- Job: close the back of a three-pole fuse switch, hang it on three busbars and insulate its feed straps from the bars they cross.
- Datum: unit's centreline x = 0, bottom edge y = 0, bars' front face z = 0 (forward positive).
- Bars: upper edges at y = 221, 161 and 101; up to 30 mm wide, 10 mm thick.
- Base: back at z = 14, x ±124.7, y 7 to 266. At each of the eight screws below, a boss 8.4 mm in diameter reaches from it to z = 3 and takes the thread; its other bosses and ribs end at z = 7 or further forward.
- Straps: 62 mm wide, backs at z = 3, centred on x = -81, 0 and 81. They run down from y = 251 and end at y = 206, 146 and 86 respectively.
- At each strap's own bar, measured from its upper edge: a contact 62 mm wide from -15 to 0; an M8 screw at +4.5; two M6 screws at x ±12, +13; a steel hook 40 mm wide from -8 to +18.5, z -10 to -17, to be kept square.
- Eight 4.2 mm screws from behind: x ±40.5 and ±116, y 17 and 256.
- Load: 8 kg. Creepage between phases 14 mm, at 690 V.
- 20,000 a year.

The part must insulate over its whole area yet let three clamps through, so I make it a shallow tray, injection moulded in PA6-GF30 V0. The floor is 2.5 mm thick, from z = 0.5 to 3, and carries the straps. The rim and two ribs between the poles reach the base at z = 14.

Each bar gets two ledges that rest on its upper edge and take the 80 N weight. Two cheeks, 40.6 mm apart, keep the 40 mm hook square while its screw is tightened.

The openings are 64 mm wide for the contacts, 11 mm for the M8 screw and 7.5 mm for the M6 screws. From an M6 hole to the next 30 mm bar is only 13.25 mm along the back. A cross rib 2 mm high adds 4 mm and brings the creepage past 14 mm. All ribs and openings lie along the pull, so the mould needs no slides.

CAD program (CadQuery, mm):

```python
"""Busbar adapter."""

import cadquery as cq

HALF = 124.7
WALL, DRAFT, PLAY = 2.5, 0.5, 0.3
ROOT = 1
MID, PITCH = 138, 81
POLES, BARRIERS, SIDES = (-PITCH, 0, PITCH), (-PITCH / 2, PITCH / 2), (-1, 1)
BARS = [146 + 60 * k for k in (1, 0, -1)]  # 60 mm busbar system, bars 12 to 30 wide and 5 or 10 thick
BAR_HALF = 15
TAIL_Z = 3
STRAP_W = 62
TURN_Y = 249
CLAMP_Y = 19.5
HOOK_W = 40
HOOK_Y = (7, 33.5)
HEELS = [(s * 12, 28) for s in SIDES]
BOLT_Y = MID - 105
BASE_Y = (7, 266)
BACK_Z = 0.5
FLOOR_Z = 14
FIN_Z = -20
BACK_X = (-116, *BARRIERS, 116)
BACK_INSET = 10
BACK_HOLE = 4.5
BACK_SCREWS = [(x, y) for x in BACK_X for y in (BASE_Y[0] + BACK_INSET, BASE_Y[1] - BACK_INSET)]


def pad(x0, x1, y0, y1, z0, z1):
    """A rectangular rib or pocket."""
    feature = (
        cq.Workplane("XY")
        .moveTo((x0 + x1) / 2, (y0 + y1) / 2)
        .rect(abs(x1 - x0), abs(y1 - y0))
        .extrude(abs(z1 - z0), taper=DRAFT)
    )
    if z1 < z0:
        feature = feature.mirror("XY")
    return feature.translate((0, 0, z0))


def is_inside_corner(edge):
    """Whether an edge is at the root of a rib or in a corner of the tray's pocket."""
    c = edge.Center()
    inside = abs(c.x) < HALF - WALL and BASE_Y[0] + WALL < c.y < BASE_Y[1] - WALL
    rib_or_floor = BACK_Z - 0.1 < c.z < TAIL_Z + 0.1
    pocket_corner = abs(c.x) > HALF - 2 * WALL and TAIL_Z < c.z < FLOOR_Z - 1
    return inside and (rib_or_floor or pocket_corner)


tray = pad(-HALF, HALF, *BASE_Y, FLOOR_Z, BACK_Z).cut(
    pad(WALL - HALF, HALF - WALL, BASE_Y[0] + WALL, BASE_Y[1] - WALL, FLOOR_Z, TAIL_Z)
)
for x in BARRIERS:
    tray = tray.union(pad(x - 1.1, x + 1.1, BOLT_Y - 8, TURN_Y + 1, TAIL_Z, FLOOR_Z))

# cheeks that guide the hook, ledges that hang on the bar's edge, and a creepage rib toward the next bar
hooks = list(zip(POLES, BARS))
for x, y in hooks:
    for s in SIDES:
        cheek = pad(s * (HOOK_W / 2 + PLAY), s * (HOOK_W / 2 + 3.3), BAR_HALF + WALL, HOOK_Y[1] + 1, BACK_Z, FIN_Z)
        tray = tray.union(cheek.translate((x, y, 0)))
tray = tray.edges().filter(is_inside_corner).fillet(ROOT)
for x, y in hooks:
    for s in SIDES:
        ledge = pad(s * 33, s * 38, BAR_HALF, BAR_HALF + WALL, BACK_Z, -5)
        tray = tray.union(ledge.translate((x, y, 0)))
    tray = tray.union(pad(-35, 35, 33, 35, BACK_Z, -1.5).translate((x, y, 0)))

# openings for feet, heels and screws
openings = (
    cq.Workplane("XY")
    .pushPoints([(x, y + BAR_HALF / 2) for x, y in hooks])
    .rect(STRAP_W + 2, BAR_HALF + 2)
    .extrude(TAIL_Z)
    .pushPoints([(x + dx, y + dy) for x, y in hooks for dx, dy in HEELS])
    .circle(3.75)
    .extrude(TAIL_Z)
    .pushPoints([(x, y + CLAMP_Y) for x, y in hooks])
    .circle(5.5)
    .extrude(TAIL_Z)
    .pushPoints(BACK_SCREWS)
    .circle(BACK_HOLE / 2)
    .extrude(TAIL_Z)
)

result = tray.cut(openings)
```
